An electromagnetic brake needs a moving plate that springs push against a friction disc and a coil pulls away. The electromagnet is 48 mm across, with a 15 mm bore and its coil groove between radii 12.2 and 18.4; the plate travels 0.1 mm to it when new, 0.2 mm when worn. Six springs of 3.8 mm diameter push with 27 N each at radius 21.25, every 60° from 0°. The disc rubs between radii 16 and 18.5 and passes about 1 N m into the plate, which three fixed 5 mm posts at radius 21.25, at 30, 150 and 270°, must hold from turning. A 14 mm shaft spins through the middle, and the surrounding bore is 49.6 mm. The yearly number is 10,000.

The plate closes the magnet's circuit, so it has to be magnetic: mild steel S235, blanked from sheet. Both faces are then ground flat, because 0.1 mm of travel leaves no room for a bowed blank, and blackened.

Thickness follows from the flux. Across the plate at radius 12.2, a thickness of 3.3 mm offers 2π x 12.2 x 3.3 = 253 mm². The inner pole facing it has about 276 mm², so the plate does not throttle the circuit much.

It is 47.5 mm across, which covers the springs and most of the outer pole while clearing the bore. The 15.6 mm hole clears the shaft by 0.8 mm a side.

Three open notches, 5.1 mm wide, slide on the posts. Each takes about 1 / (3 x 0.02125) = 16 N. Their 0.1 mm of play keeps the plate free to move and adds only 0.27° of rock.

The model, in FreeCAD:

```python
"""Pressure plate."""

import math
import FreeCAD as App
import Part
from FreeCAD import Vector

BRAKE_R = 21.25
BRAKE_SCREW_ANGLES = (30, 150, 270)
PRESSURE_T = 3.3
PRESSURE_D, PRESSURE_BORE, GUIDE_W = 47.5, 15.6, 5.1


def brake_plate_outline(d, bore, notch):
    r, h, f = d / 2, notch / 2, 1  # rim radius, half notch width, corner fillet
    # Notch along +x, with its corners rounded into the rim
    centre = Vector(math.sqrt((r - f) ** 2 - (h + f) ** 2), h + f, 0)
    rim = centre * (r / (r - f))
    side = Vector(centre.x, h, 0)
    towards_corner = (rim - centre) + (side - centre)
    towards_corner.normalize()
    corner = centre + towards_corner * f

    def low(p):
        return Vector(p.x, -p.y, 0)

    root = Vector(BRAKE_R, h, 0)
    half_gap = math.radians(180 / len(BRAKE_SCREW_ANGLES))
    rim_mid = Vector(r * math.cos(half_gap), r * math.sin(half_gap), 0)
    next_rim = App.Rotation(Vector(0, 0, 1), 360 / len(BRAKE_SCREW_ANGLES)).multVec(low(rim))
    section = [
        Part.Arc(low(rim), low(corner), low(side)).toShape(),
        Part.LineSegment(low(side), low(root)).toShape(),
        Part.Arc(low(root), Vector(BRAKE_R - h, 0, 0), root).toShape(),
        Part.LineSegment(root, side).toShape(),
        Part.Arc(side, corner, rim).toShape(),
        Part.Arc(rim, rim_mid, next_rim).toShape(),
    ]
    edges = [e.rotated(Vector(), Vector(0, 0, 1), a) for a in BRAKE_SCREW_ANGLES for e in section]
    outline = Part.Face(Part.Wire(edges))
    hole = Part.Face(Part.Wire(Part.makeCircle(bore / 2)))
    return outline.cut(hole).Faces[0]


plate = brake_plate_outline(PRESSURE_D, PRESSURE_BORE, GUIDE_W).extrude(Vector(0, 0, PRESSURE_T))

result = plate
Part.show(result)
```
